- The turning shell of a direct-drive rotary unit. It joins shaft, magnets, encoder ring and the disc on top.
- Datum: the rotary axis and the shaft's shoulder face; heights are positive upward.
- Shaft: shoulder 25 mm across; a 6 mm nose stands 7 mm above it. Four M2.5 threads at radius 6.8 mm, at 60, 150, 210 and 300°.
- Magnet ring with its own steel back: 72 mm outside, from -16 to -6 mm, bonded in.
- Encoder ring: 77 mm outside, 66 inside, 1 mm thick, read from below; its upper face at -20.3 mm.
- Disc: flat, with a bore 2.5 mm deep for the same nose. Two M3 screws at ±29.5 mm on the diameter at 90° by the shaft's angles, and a 3 mm pin at +18 mm on the same line.
- Room: fixed cover at radius 40.5 mm, fixed foot at -22 mm, screw heads up to -1 mm near the shaft.
- Torque 1 N m at peak; 5 N down at 99 mm radius.
- 50 a year, for a clean room.

Magnets and encoder ring must run true to one axis. The outside, both seats and the pilot hole are therefore turned in one chucking. The magnet ring brings its own steel back, so the drum can be aluminium 6061-T6, which keeps inertia low.

The top wall is 5 mm thick. The shaft's 7 mm nose then stands 2 mm proud and centres the disc without reaching the end of its 2.5 mm bore. The wall also gives the disc's M3 screws 5 mm of thread. The M2.5 heads sink 2.7 mm, so the disc lies flat.

Outside diameter is 79 mm, 1 mm clear of the cover, and the rim ends 0.5 mm above the foot. The 72 mm magnet seat leaves 3.5 mm of wall. Above it the bore narrows to 69 mm, and that step sets the ring's height. The encoder ring lies 1.2 mm deep in the rim, 0.2 mm behind its edge.

At 1 N m each screw sees 1 / (4 × 0.0068) = 37 N. The top also has two rings of spare threads.

The part in build123d (millimetres):

```python
"""Drum. Z runs up the rotary axis; the shaft's shoulder face, the brief's datum, lies at z = 29."""

from math import cos, radians, sin, tan
from typing import NamedTuple
from build123d import *

EDGE = 0.5  # chamfer on the upper outside edge
LEAD_IN = 0.3  # at the mouths of the dowel hole and the magnet seat
PRESS = 0.02  # undersize reamer for the fast end of a dowel
DOWEL = 3
DRUM_D = 79
DRUM_Z = 7.5
ROTARY_H = 34
DRUM_R = DRUM_D / 2
STATOR_Z = 13
STATOR_H = 10
MAGNET_D = 72
CEILING = 29
ROTOR_PILOT = 6
ROTOR_BOLTS = 6.8
ROTOR_ANGLES = (60, 150, 210, 300)  # uneven, so that drum and shaft go together one way only
SCALE_D = 77
SCALE_SEAT = 1.2
DISC_BOLTS = 29.5
DISC_DOWEL = (0, 18)
PITCH = {1.6: 0.35, 2: 0.4, 2.5: 0.45, 3: 0.5, 4: 0.7, 6: 1.0}
CLEARANCE = {1.6: 1.8, 2: 2.4, 2.5: 2.9, 3: 3.4, 4: 4.5, 6: 6.6}
COUNTERBORE = {1.6: 3.3, 2: 4.3, 2.5: 5, 3: 6, 4: 8, 6: 12}
DRILL_POINT = 140
DOWN = (0, 0, -1)
CUT = Mode.SUBTRACT


class Holes(NamedTuple):
    """A pattern of like holes: where each one's mouth is, and the way that the tool goes in."""
    kind: str  # drill, flat, tap, ream or bore
    d: float
    depth: float
    at: list
    along: tuple = DOWN
    seat: tuple = (0, 0)  # counterbore: diameter, depth
    sink: float = 0  # countersink: diameter

    @property
    def core(self):
        """Diameter and depth of the drill that goes first."""
        if self.kind == "tap":
            return round(self.d - PITCH[self.d], 2), self.depth + 1.6 * PITCH[self.d]
        if self.kind == "ream":
            return round(self.d - 0.2, 1), self.depth + 0.6
        return (self.d - 0.5 if self.kind == "bore" else self.d), self.depth

    @property
    def mouth(self):
        return self.sink or (self.d + 2 * LEAD_IN if self.kind in ("ream", "bore") else 0)


def tapped(m, depth, at, along=DOWN):
    return Holes("tap", m, depth, at, along)


def tapped_through(m, wall, at, along=DOWN):
    return Holes("tap", m, wall + 2.1 * PITCH[m], at, along)


def for_screw(m, wall, at, along=DOWN, sunk=0):
    return Holes("drill", CLEARANCE[m], wall + 0.2, at, along, (COUNTERBORE[m], sunk) if sunk else (0, 0))


def for_dowel(deep, at, along=DOWN, d=DOWEL):
    """Blind: the dowel is pressed to the end of the reamed length."""
    return Holes("ream", d - PRESS, deep, at, along)


def level(points, z, dx=0):
    return [(x + dx, y, z) for x, y in points]


def bolt_circle(r, count=4, start=45):
    return [(r * cos(radians(start + k * 360 / count)), r * sin(radians(start + k * 360 / count))) for k in range(count)]


def outline(points, plane):
    """A sketch through points (u, v) or (u, v, corner radius)."""
    with BuildSketch(plane, mode=Mode.PRIVATE) as sketch:
        flat = [p[:2] for p in points]
        clockwise = sum(a[0] * b[1] - b[0] * a[1] for a, b in zip(flat, flat[1:] + flat[:1])) < 0
        Polygon(*(flat[::-1] if clockwise else flat), align=None)
        for u, v, radius in (p for p in points if len(p) == 3):
            fillet(sketch.vertices().sort_by_distance((u, v, 0))[0], radius)
    return sketch.sketch


def turned(points, mode=Mode.ADD):
    revolve(outline(points, Plane.XZ), Axis.Z, mode=mode)


def drill(holes):
    for h in holes.values():
        d, depth = h.core
        flat = h.kind in ("flat", "bore")
        side = [(h.d / 2, 0)]
        if h.seat[0]:
            side = [(h.seat[0] / 2, 0), (h.seat[0] / 2, h.seat[1]), (h.d / 2, h.seat[1])]
        elif h.mouth:
            side = [(h.mouth / 2, 0), (h.d / 2, (h.mouth - h.d) / 2)]
        side.append((h.d / 2, h.depth))
        if depth > h.depth:
            side += [(d / 2, h.depth), (d / 2, depth)]
        tip = depth if flat else depth + d / 2 / tan(radians(DRILL_POINT / 2))
        tool = Solid.revolve(outline([(0, 0), *side, (0, tip)], Plane.XZ).face(), 360, Axis.Z)
        with Locations(*[Plane(p, z_dir=h.along) for p in h.at]):
            add(tool, mode=CUT)


ROTOR_SCREWS = [bolt_circle(ROTOR_BOLTS, 1, angle)[0] for angle in ROTOR_ANGLES]
DISC_SCREWS = [(0, -DISC_BOLTS), (0, DISC_BOLTS)]
DRUM_HOLES = dict(
    bolts=for_screw(2.5, ROTARY_H - CEILING, level(ROTOR_SCREWS, ROTARY_H), sunk=2.7),
    disc=tapped_through(3, ROTARY_H - CEILING, level(DISC_SCREWS, ROTARY_H)),
    dowel=for_dowel(3.3, level([DISC_DOWEL], ROTARY_H)),
    rim=tapped(2.5, 4, level(bolt_circle(37), ROTARY_H)),
    spare=tapped(3, 3, level(bolt_circle(34.5, start=0), ROTARY_H)),
)
holes = DRUM_HOLES

inside, top, seat = MAGNET_D / 2 - 1.5, STATOR_Z + STATOR_H, DRUM_Z + SCALE_SEAT
with BuildPart() as piece:
    turned([(SCALE_D / 2, DRUM_Z), (DRUM_R, DRUM_Z), (DRUM_R, ROTARY_H - EDGE), (DRUM_R - EDGE, ROTARY_H), (ROTOR_PILOT / 2, ROTARY_H), (ROTOR_PILOT / 2, CEILING),
            (inside, CEILING), (inside, top), (MAGNET_D / 2, top), (MAGNET_D / 2, seat + LEAD_IN), (MAGNET_D / 2 + LEAD_IN, seat), (SCALE_D / 2, seat)])
    drill(holes)

result = piece.part
```
